- Joins a drone's rear right landing leg to the flat underside of its rear frame, and forms the lower ear of the arm hinge there.
- Datum: frame underside at the centre plane; x outboard, y rearward.
- Frame threads: M4 at (139, −5.5) and (139, −34.5), M6 at (217.5, −33).
- Hinge pin, 8 mm, at (246.3, −21.5). It ends 4.8 mm below the underside; its end screw's 12 mm washer bears on this part. Pull up to 3.5 kN, horizontal.
- M5 latch bolt at (189.6, 22.1).
- Leg: 20 mm tube. Its axis meets the underside at (171.5, −21) and leans 21.5° rearward and 6° outboard on the way down. M4 cross bolts run side to side, 39.4 and 57.4 mm down the axis.
- Landing: 510 N upward at the foot, 100 mm behind the leg's top.
- Chemical mist; 20,000 a year.

One piece has to hold a pin, a latch bolt and a slanted leg in true relation, and 20,000 a year pays for a die. I cast it in A380, then drill and ream the holes and paint it. The leg's bore and the pin's hole are plugged for painting, as their fits leave no room for paint.

The plate is 5 mm thick. That leaves the pin 0.2 mm short, so the washer clamps the plate and not the pin's end. The pin's bearing stress is 3,500 / (8 × 4.8) = 91 MPa.

The leg sits in a 62 mm socket, reamed to 20.03 mm, with a wall of 4 mm at the plate and about 3 mm at the mouth. Landing bends it with 510 N × 100 mm = 51 N·m, about 32 MPa in the socket at the plate. Four ribs spread this into the plate. The fore-and-aft pair is the longer and fades into the socket about 40 mm down.

The plate's edges follow the leg's slant, so the die opens along the leg and the socket's core needs no slide.

CAD program (build123d, mm):

```python
"""Rear right bracket. The origin is on the leg's axis at the plate's lower face; z runs down the leg, x outboard and y rearward."""

import math
from collections import namedtuple
from build123d import *

X, Y, Z = Vector(1, 0, 0), Vector(0, 1, 0), Vector(0, 0, 1)
FRAME_LEAN = 10.5
End = namedtuple("End", "place sweep arm twist fold leg foot_y bar_z")
FRONT = End(Pos(0, 323, 487) * Rot(-FRAME_LEAN, 0, 0), sweep=34, arm=600, twist=8, fold=124, leg=(161, 8), foot_y=378, bar_z=277)
REAR = End(Pos(0, -205, 343) * Rot(-FRAME_LEAN, 0, 180), sweep=46, arm=655, twist=-8, fold=136, leg=(172, -19), foot_y=-290, bar_z=171)
ROOT_X = 224
BEAM_W = 40
FORK_HALF = 23
EAR_T = 5
EAR_LOW = -FORK_HALF - EAR_T
EAR_SCREW, BRACKET_SCREWS = (217.5, -33), [(139, -5.5), (139, -34.5)]  # the ear screw takes the pull of the hinge pin
HINGE_Y = -31
HINGE_D = 8
STOP_Y = (-18, 22)
LATCH = Pos(6, 39) * Rot(0, 0, -9)
CATCH = (-14, -0.6)
CATCH_THROW, CATCH_BORE = 0.5, 5.1  # the catch is an eccentric sleeve, turned to set the latch's pull and clamped by its bolt
CATCH_AT = tuple((LATCH * Pos(*CATCH) * Pos(0, -CATCH_THROW)).position)[:2]
SKID_D = 20
SKID_BEND = 50
SKID_SPLAY = 0.1
LEG_SOCKET_D = 28
LEG_SOCKET_L = 62
LEG_BOLTS = (34, 52)
TRAY_HALF = 128


def outline(corners, z=0.0, inset=0.0):
    """A closed wire at height z through counter-clockwise corners (x, y) or (x, y, radius), moved inward by inset."""
    ends = []
    for before, here, after in zip(corners[-1:] + corners[:-1], corners, corners[1:] + corners[:1]):
        p = Vector(*here[:2], z)
        a, b = (p - Vector(*before[:2], z)).normalized(), (Vector(*after[:2], z) - p).normalized()
        turn = math.atan2(a.cross(b).Z, a.dot(b))
        p += Z.cross(a + b) * (inset / (1 + a.dot(b)))
        r = max(here[2] - inset * math.copysign(1, turn), 0.4) if len(here) > 2 and here[2] else 0
        back = r * math.tan(abs(turn) / 2)
        ends.append((p - a * back, p + (b - a).normalized() * (math.hypot(r, back) - r), p + b * back) if r else (p,))
    edges = []
    for here, after in zip(ends, ends[1:] + ends[:1]):
        edges += [Edge.make_three_point_arc(*here)] if len(here) > 1 else []
        edges.append(Edge.make_line(here[-1], after[0]))
    return Wire(edges)


def rect(w, h, r=0, at=(0, 0)):
    return [(at[0] + s * w / 2, at[1] + t * h / 2, r) for s, t in ((-1, -1), (1, -1), (1, 1), (-1, 1))]


def across_x(corners):
    """The same corners on the other side of x = 0, still counter-clockwise."""
    return [(-c[0], *c[1:]) for c in corners[::-1]]


def boss(d, z0, z1, at=(0, 0), draft=1.0):
    """A round boss or core pin, d across at z0, that narrows toward z1."""
    plane, h = Plane((*at, z0), x_dir=X, z_dir=Z * (z1 - z0)), abs(z1 - z0)
    return Solid.make_cone(d / 2, d / 2 - h * math.tan(math.radians(draft)), h, plane) if draft else Solid.make_cylinder(d / 2, h, plane)


def revolved(profile):
    """The profile (radius, z) or (radius, z, corner radius) revolved about z."""
    return Solid.revolve(Plane.XZ * Face(outline(profile)), 360, Axis.Z)


def facing(point, way):
    return Plane(Vector(point), z_dir=Vector(way)).location


def spot(place, *point):
    return (place * Pos(*point)).position


def heading(place, way):
    return spot(place, *way) - place.position


def cut(*tools):
    add(list(tools), mode=Mode.SUBTRACT)


def drilled(at, along, d, depth):
    return dict(at=tuple(at), along=tuple(along), d=d, depth=depth)


def reamed(at, along, d, depth):
    return dict(drilled(at, along, round(d - 0.2, 1), depth), ream=d)


def drill(holes):
    """Cuts the holes of a table, each with the drill's point."""
    tools = []
    for h in holes:
        r, deep = h.get("ream", h["d"]) / 2, h["depth"]
        mouth = [(h["tap"] / 2, -1), (h["tap"] / 2, h["tap_depth"]), (r, h["tap_depth"])] if "tap" in h else [(r, -1)]
        tools.append(facing(h["at"], h["along"]) * revolved([(0, -1), *mouth, (r, deep), (0, deep + 0.6 * r)]))
    cut(*tools)


def hinge_place(end):
    return Pos(ROOT_X, 0) * Rot(0, 0, end.sweep)


def corner(end, x, y, *radius):
    """A point of the right-hand hinge in its end frame's plan."""
    return (*tuple(spot(hinge_place(end), x, y))[:2], *radius)


def ear_corners(end):
    """The ear that carries the hinge pin and the latch's catch."""
    return [corner(end, 4, HINGE_Y - 17, 9), corner(end, 15, HINGE_Y + 2, 9), corner(end, 3, STOP_Y[0] + 6, 8), corner(end, 3, 49, 8), corner(end, -25, 49, 8)]


def leg_line(end, side=1):
    """The top of a leg, and the way down it to the bend of its foot."""
    top = spot(end.place, 0, end.leg[1], EAR_LOW) + X * (side * end.leg[0])
    dy, dz = end.foot_y - top.Y, top.Z - SKID_BEND - SKID_D / 2
    rake = math.atan2(dy, dz) + math.copysign(math.asin(SKID_BEND / math.hypot(dy, dz)), dy)
    flat = math.sqrt(1 - SKID_SPLAY ** 2)
    return top, Vector(side * SKID_SPLAY, flat * math.sin(rake), -flat * math.cos(rake))


def leg_place(end, side):
    top, way = leg_line(end, side)
    return Plane(top, x_dir=way.cross(heading(FRONT.place, Y)), z_dir=way).location


def bracket_plate(end, side):
    """Where the end frame lies for a leg bracket, whose z runs down the leg, and which of its ends the bracket closes."""
    return leg_place(end, side).inverse() * end.place, side if end is FRONT else -side


def leg_bracket_casting(end, side):
    """The hinge's lower ear, with the leg's socket and four gussets."""
    frame, hand = bracket_plate(end, side)
    corners = [(TRAY_HALF + 3, -BEAM_W, 3), (ROOT_X, -BEAM_W), *ear_corners(end)[:-1], corner(end, -25, 49),
               (TRAY_HALF + 3, 30 if end is FRONT else 2, 3)]
    corners = corners if hand > 0 else across_x(corners)
    slide = Z * (EAR_T / -heading(frame, Z).Z)
    gussets = [Solid.make_loft([outline(rect(*a, 1), -16), outline(rect(*b, 0.8), z)], ruled=True) for a, b,
               z in (((5.5, 34), (3, 24), LEG_SOCKET_L - 2), ((66, 5), (24, 3), 26))]
    with BuildPart() as bracket:
        add([boss(LEG_SOCKET_D + 0.6, -16, LEG_SOCKET_L), *gussets])
        split(bisect_by=Plane(frame * Pos(0, 0, EAR_LOW + 1)), keep=Keep.BOTTOM)
        add(Solid.make_loft([frame * outline(corners, -FORK_HALF), Pos(slide) * frame * outline(corners, -FORK_HALF, 0.12)], ruled=True))
        cut(boss(SKID_D - 0.8, LEG_SOCKET_L, -20))
    return bracket.part


def leg_bracket_holes(end, side):
    frame, hand = bracket_plate(end, side)
    down, on_top = heading(frame, -Z), lambda p: spot(frame, hand * p[0], p[1], -FORK_HALF)
    holes = [dict(drilled((0, 0, LEG_SOCKET_L), -Z, SKID_D - 0.5, LEG_SOCKET_L + 14), ream=SKID_D + 0.03),
             reamed(on_top(corner(end, 0, HINGE_Y)), down, HINGE_D, EAR_T + 1),
             drilled(on_top(corner(end, *CATCH_AT)), down, CATCH_BORE, EAR_T + 1), drilled(on_top(EAR_SCREW), down, 6.1, EAR_T + 1)]
    return holes + [drilled(on_top(p), down, 4.5, EAR_T + 1) for p in BRACKET_SCREWS] + [drilled((LEG_SOCKET_D / 2, 0, z), -X, 4.2, LEG_SOCKET_D + 1) for z in LEG_BOLTS]


end = REAR
side = 1

casting = leg_bracket_casting(end, side)
with BuildPart() as bracket:
    add(casting)
    drill(leg_bracket_holes(end, side))

result = bracket.part
```
